Foam rings are loaded through the top of a toy robot's head. Design the lid over that opening, for 100,000 robots a year.

Measure from the head's vertical axis, and heights from the hinge pin. The pin is 2 mm thick, runs from side to side 34.5 mm behind the axis, and is held in two ears with 19.2 mm between them. A rubber ring of 1 mm section goes on the pin at each ear, to hold the lid at any angle. The opening is about 37 mm across. Round it lies an egg-shaped recess, 51.3 mm wide, from 35.5 mm ahead of the axis to 31 mm behind it, 1 mm deep. Its floor follows the head's dome: 5 mm above the pin at the axis, and about 7.5 mm lower at a radius of 33 mm. The lid should swing open by 113° and stop on a ledge 3.1 mm below the pin. A child opens it with one finger.

With rings to be dropped in from above, the lid has to swing well past upright and stay there. A moulded ABS shell with its knuckle in one piece does it with only the pin and two rubber rings added.

The plate follows the dome and is 1.65 mm thick. It lies in the recess with about 0.5 mm round its edge and stands some 0.6 mm proud of the head, so its rim can be felt. A notch 8 mm wide at the front is there for a fingernail. The plate lies only 0.05 mm off the recess's floor, so the notch alone would offer just an upright edge, and the nail couldn't get under. The underside is therefore relieved behind the notch, 0.8 mm deep, 8 mm wide and 3 mm back, which gives the nail 0.85 mm of room and leaves 0.85 mm of plate there.

The knuckle is 17.5 mm wide, which leaves about 0.8 mm at each ear. The 1 mm rubber rings are squeezed into that gap, and their drag holds the lid. The pin hole is 2.2 mm and runs free. Behind the pin the knuckle has a corner that comes round to the ledge and ends the swing at 113°. The hole lies across the draw, so two slides meet in it.

CAD program (build123d, mm):

```python
"""Lid, closed. z runs up from the floor under the robot, with the hinge pin at 360.2; the head's axis is x = y = 0, and the face looks toward -y."""

import math
from functools import cache
from build123d import *

DRAFT = 1.0
BOND = 0.05
NECK_Z = 263
AXLE_D = 2.0
HEAD_PROFILE = [(32.5, NECK_Z), (47.5, 277), (55, 290), (58.5, 311), (56.5, 326), (49, 342.5), (33, 356.3), (0, 364)]  # radius, z
LID, LID_SEAT, LID_T = [(0, -35), (10, -32.8), (19.5, -24.5), (24.5, -9), (24, 8), (17, 24), (0, 30.5)], 1.15, 1.7
HINGE = (34.5, 360.2)
KNUCKLE = 8.75
PLAN = Plane.XY
SIDE = Plane.YZ


def cut(*tools):
    add(list(tools), mode=Mode.SUBTRACT)


def put(*solids):
    add(list(solids))


def both(half):
    """A symmetric outline from its right half."""
    return [*half, *[(-p[0], *p[1:]) for p in reversed(half) if p[0]]]


def rect(u0, u1, v0, v1, r=0):
    return [(u0, v0, r), (u1, v0, r), (u1, v1, r), (u0, v1, r)]


def outline(points, grow=0.0, smooth=False):
    """A closed wire round corners (u, v, radius), or a smooth one through points, moved outward by grow."""
    spots = [Vector(p[0], p[1]) for p in points]
    rings = list(zip(spots[-1:] + spots[:-1], spots, spots[1:] + spots[:1]))
    sense = math.copysign(1, sum(a.cross(b).Z for a, b, _ in rings))
    corners = []
    for (a, b, c), p in zip(rings, points):
        come, go = (b - a).normalized(), (c - b).normalized()
        turn = math.atan2(come.cross(go).Z, come.dot(go))
        out = Vector((come + go).Y, -(come + go).X).normalized() * sense
        if smooth:
            corners.append(b + out * grow)
            continue
        tip, r, lean = b + out * (grow / math.cos(turn / 2)), p[2] if len(p) > 2 else 0, math.tan(abs(turn) / 2)
        if r:
            convex = math.copysign(1, turn) * sense
            r = max(min(r, 0.49 * min((b - a).length, (c - b).length) / lean) + convex * grow, 0.1)
            corners.append((tip - come * r * lean, tip - out * convex * r * (1 / math.cos(turn / 2) - 1), tip + go * r * lean))
        else:
            corners.append((tip,))
    if smooth:
        return Wire([Edge.make_spline(corners, periodic=True)])
    edges = []
    for here, there in zip(corners, corners[1:] + corners[:1]):
        if len(here) > 1:
            edges.append(Edge.make_three_point_arc(*here))
        edges.append(Edge.make_line(here[-1], there[0]))
    return Wire(edges)


def slab(plane, points, root, tip, draft=DRAFT, grow=0.0, smooth=False):
    """A rib, pad or pocket: the outline as given at the level tip, wider by its draft toward root."""
    end = plane.offset(tip) * outline(points, grow, smooth)
    if not draft:
        return Solid.extrude(Face(end), plane.z_dir * (root - tip))
    return Solid.make_loft([plane.offset(root) * outline(points, grow + abs(tip - root) * math.tan(math.radians(draft)), smooth), end], ruled=True)


def peg(plane, at, d, root, tip, draft=DRAFT):
    """A boss or hole: d across at the level tip, wider by its draft toward root."""
    base = Plane(plane.from_local_coords((*at, root)), (plane.x_dir * 3 + plane.y_dir * 2).normalized(), plane.z_dir * math.copysign(1, tip - root))
    if not draft:
        return Solid.make_cylinder(d / 2, abs(tip - root), base)
    return Solid.make_cone(d / 2 + abs(tip - root) * math.tan(math.radians(draft)), d / 2, abs(tip - root), base)


@cache
def skull(wall=0.0):
    """The ball of the head, made smaller all round by wall, or larger if wall is negative."""
    line = Edge.make_spline([Vector(r, 0, z) for r, z in HEAD_PROFILE], [Vector(0.82, 0, 0.57), Vector(-1, 0, 0)], scale=False)
    spots = [line @ (k / 16) + (line % (k / 16)).cross(Vector(0, 1, 0)) * wall for k in range(17)]
    foot = spots[0] + (line % 0) * ((HEAD_PROFILE[0][1] + wall - spots[0].Z) / (line % 0).Z)
    crown, floor = Vector(0, 0, spots[-1].Z), Vector(0, 0, foot.Z)
    side = Edge.make_spline([foot, *spots[1:-1], crown], [line % 0, Vector(-1, 0, 0)], scale=False)
    return Solid.revolve(Face(Wire([side, Edge.make_line(crown, floor), Edge.make_line(floor, foot)])).rotate(Axis.Z, 3), 360, Axis.Z)


y, z = HINGE
with BuildPart() as lid:
    put(skull(-LID_SEAT - LID_T) & slab(PLAN, both(LID), 345, 370, smooth=True))
    put(slab(SIDE, [(y - 8, z - 1), (y - 4.6, z - 1.4), (y - 4.6, z - 0.2), (y - 2.2, z - 0.7), (y - 1.2, z - 2.2, 1.5), (y + 2.2, z - 2.2, 2), (y + 2.1, z + 3.4, 0.4), (y - 8, z + 2.2)], -KNUCKLE, KNUCKLE, 0))
    cut(skull(-LID_SEAT - BOND), peg(SIDE, HINGE, AXLE_D + 0.2, -10, 10, 0), slab(PLAN, rect(-4, 4, -40, -33.2, 1.8), 370, 345))  # with a notch for a fingernail
    cut(skull(-LID_SEAT - BOND - 0.8) & slab(PLAN, rect(-4, 4, -40, -30, 1), 345, 362))  # and a relief behind it, so that the nail gets under

result = lid.part
```
